The dispensing head of a fraction collector needs its main housing, 800 a year; the datum is in the middle of its width, at the front face and level with the lower rear edge, with y to the rear and z up. It slides in a clamp whose opening is 39.6 mm wide at y 31 and narrows forward by 1° a side, with its front wall at y -0.3. Two lips on the clamp, 30 mm apart, stop the housing's rear edge at y 31. An M5 screw of 0.8 pitch, at x 0, presses a 3.8 mm pad on a glued 0.8 mm wear strip with up to 200 N, anywhere from z 7 to 99. Inside sit a valve 30 mm wide, from y 6.6 and z 26 to 42, its coil reaching z 74, and a board 33 x 21 x 1.6, underside at z 7, centred at y 17.5 and held within 0.1. A retainer with an M14 x 0.75 thread enters from below at x 8, y 13.6. A rear lid is screwed on at x -11, z 19.5 and x 0, z 110. Solvent may splash it.

A box open to the rear, with bosses and board guides, is an injection moulding. I take PA6 with 30% glass, which stands most solvent splashes and is stiff enough for the screw's load, and mould it open to the rear so that every inner feature draws one way. The outside is 39 x 31 x 122 mm with 1° draft, which matches the clamp's taper.

The side walls are 2 mm and the front is 3.2. The screw runs in a front slot 9 mm wide and 97 long: 92 mm of travel plus the screw's 5. It is 3.8 mm deep, so 3 mm remains over the strip, and the tip leaves only after more than three turns.

Behind the slot the wall steps inward and keeps 2.1 mm under the pad. It ends at y 5.9, 0.7 mm ahead of the valve. Under the screw's 200 N it takes the glass to keep the two apart. Taken as a plain plate 3.2 mm thick and 34 mm wide, a front of unfilled PA6, 1 GPa when damp, bows 0.6 mm with its edges clamped and 1.3 mm with them hinged. The thin side walls come between the two, so it would bow about 1 mm and press on the valve. With 30% glass, about 5 GPa when damp, the front bows less than 0.3 mm, and at least 0.4 mm of the gap remains.

The floor is 4.2 mm thick to hold the M14 thread, cut after moulding with a carbide tool, since the glass soon blunts a steel one. Ribs guide the board, and two bosses take the lid's tapping screws. A shallow pointer on the front marks the outlet.

The model, in build123d:

```python
"""Outer valve cover, moulded in PA6 with 30% glass: plain PA6 would bow onto the valve under the knob's screw."""

import math
from functools import cache
from build123d import *

DOWN = (0, 0, -1)
BACK = (0, 1, 0)
UNDER = (Align.CENTER, Align.CENTER, Align.MAX)
PCB_T = 1.6
HEAD_AT = (96.5, 43, 213)  # the datum's place in the whole machine; KNOB_Z is a height there too
HEAD_W, HEAD_D, HEAD_H, HEAD_DRAFT = 39, 31, 122, 1
HEAD_WALL, HEAD_FRONT, HEAD_FLOOR = 2, 3.2, 4.2
PAD_WALL = 2.1  # round the slot
BROW_H, BROW_D = 18, 4
POINTER_W, POINTER_Z, POINTER_D = 4, (2, 6), 0.3
Z_RANGE, KNOB_Z, KNOB_SCREW = (-52, 40), 260, 5
GROOVE_W = 9
GROOVE_D = 3.8
GROOVE_Z = (KNOB_Z - HEAD_AT[2] - Z_RANGE[1] - KNOB_SCREW / 2, KNOB_Z - HEAD_AT[2] - Z_RANGE[0] + KNOB_SCREW / 2)
NOZZLE = (8, 13.6)  # from HEAD_AT
HEAD_BOSSES, BOSS_Y = [(-11, 19.5), (0, 110)], 19
HEAD_PCB, HEAD_PCB_AT = (33, 21), (0, 17.5, 7)  # its light barrier looks through under the hanging drop
BOARD_PLAY, BOARD_STOP_X, BOARD_STOP_W = 0.1, (-12.2, 13.7), 1.6  # ribs here and in the lid stop the board's front and rear edges
RETAINER_THREAD = 14
MOULD_DRAFT = 0.6


def aim(point, way, across=None):
    """A place whose z points along way."""
    return Location(Plane(point, x_dir=across, z_dir=way))


def bore(points, way, d, depth):
    """Holes in a face that looks along way."""
    with Locations(*[aim(p, way) for p in points]):
        Cylinder(d / 2, depth, align=UNDER, mode=Mode.SUBTRACT)


def pair(middle, pitch):
    return middle - pitch / 2, middle + pitch / 2


def patch(xs, ys, radius=0, mode=Mode.ADD):
    with Locations((sum(xs) / 2, sum(ys) / 2)):
        if radius:
            RectangleRounded(abs(xs[1] - xs[0]), abs(ys[1] - ys[0]), radius, mode=mode)
        else:
            Rectangle(abs(xs[1] - xs[0]), abs(ys[1] - ys[0]), mode=mode)


def outline(*points, mode=Mode.ADD):
    """A polygon, turned so that it faces the sketch's way."""
    turn = sum(a[0] * b[1] - b[0] * a[1] for a, b in zip(points, points[1:] + points[:1]))
    Polygon(*(points if turn > 0 else points[::-1]), align=None, mode=mode)


def head_body(inset, front, floor, radius):
    """The head's skin, or the room in it; it tapers toward the front."""
    with BuildPart() as body:
        with BuildSketch(Plane.XZ.offset(-HEAD_D)):
            patch(pair(0, HEAD_W - 2 * inset), (floor, HEAD_H - inset))
        extrude(amount=HEAD_D - front, taper=HEAD_DRAFT)
        split(bisect_by=Plane((0, front, HEAD_H - BROW_H), z_dir=(0, -BROW_H, BROW_D)), keep=Keep.BOTTOM)
        rounds = [e for e in body.edges() if e.center().Y < HEAD_D - 1 and e.center().Z > floor + 2]
        fillet([e for e in rounds if abs(e.center().X) > 1 or e.center().Z > HEAD_H - BROW_H + 1], radius)
    return body.part


def head_room():
    return head_body(HEAD_WALL, HEAD_FRONT, HEAD_FLOOR, 2.5)


BOARD_STOP_Y, BOARD_STOP_TOP = pair(HEAD_PCB_AT[1], HEAD_PCB[1] + 2 * BOARD_PLAY), HEAD_PCB_AT[2] + PCB_T + 1


@cache
def outer_cover_moulding():
    with BuildPart() as cover:
        add(head_body(0, 0, 0, 4.5))
        add(head_room(), mode=Mode.SUBTRACT)
        with BuildSketch(Plane.XZ.offset(-HEAD_FRONT)):  # the wall steps inward and keeps PAD_WALL behind the slot
            with Locations((0, sum(GROOVE_Z) / 2)):
                SlotOverall(GROOVE_Z[1] - GROOVE_Z[0] + 2 * PAD_WALL, GROOVE_W + 2 * PAD_WALL, rotation=90)
        extrude(amount=HEAD_FRONT - GROOVE_D - PAD_WALL, taper=3)
        with BuildSketch(Plane.XZ.offset(-GROOVE_D)):  # slot for the knob's screw
            with Locations((0, sum(GROOVE_Z) / 2)):
                SlotOverall(GROOVE_Z[1] - GROOVE_Z[0], GROOVE_W, rotation=90)
        extrude(amount=GROOVE_D, taper=-HEAD_DRAFT, mode=Mode.SUBTRACT)
        with BuildSketch(Plane.XZ.offset(-POINTER_D)):  # points at the nozzle
            outline((NOZZLE[0], POINTER_Z[0]), *[(x, POINTER_Z[1]) for x in pair(NOZZLE[0], POINTER_W)])
        extrude(amount=POINTER_D, mode=Mode.SUBTRACT)
        with BuildSketch(Plane.XZ.offset(-BOSS_Y)):  # screw bosses
            with Locations(*HEAD_BOSSES):
                Circle(2.9)
        extrude(amount=BOSS_Y - HEAD_FRONT + 0.5, taper=-MOULD_DRAFT)
        with Locations(*[aim((x, BOSS_Y, z), BACK) for x, z in HEAD_BOSSES]):
            Cone(1.02, 1.2, 14.8, align=UNDER, mode=Mode.SUBTRACT)
        for x, long in zip(pair(0, HEAD_PCB[0] + 0.6), (18, 11.5)):  # guides of the head board; the right ones end before its receiver
            with BuildSketch(Plane.XZ.offset(-HEAD_FRONT + 0.5)):
                patch(pair(x, 3.2), (HEAD_FLOOR - 1, HEAD_PCB_AT[2]))
                patch(pair(x, 3.2), pair(HEAD_PCB_AT[2] + PCB_T + 0.95, 1.7))
                patch((math.copysign(HEAD_PCB[0] + BOARD_PLAY, x) / 2, x + math.copysign(1.6, x)), (HEAD_FLOOR, HEAD_PCB_AT[2] + PCB_T + 1))
            extrude(amount=-long, taper=MOULD_DRAFT)
        with BuildSketch(Plane.XZ.offset(-HEAD_FRONT + 0.5)):  # stops of its front edge
            for x in BOARD_STOP_X:
                patch(pair(x, BOARD_STOP_W), (HEAD_FLOOR - 1, BOARD_STOP_TOP))
        extrude(amount=HEAD_FRONT - 0.5 - BOARD_STOP_Y[0], taper=MOULD_DRAFT)
    return cover.part


with BuildPart() as cover:
    add(outer_cover_moulding())
    bore([(*NOZZLE, 0)], DOWN, RETAINER_THREAD, HEAD_FLOOR + 1)

result = cover.part
```
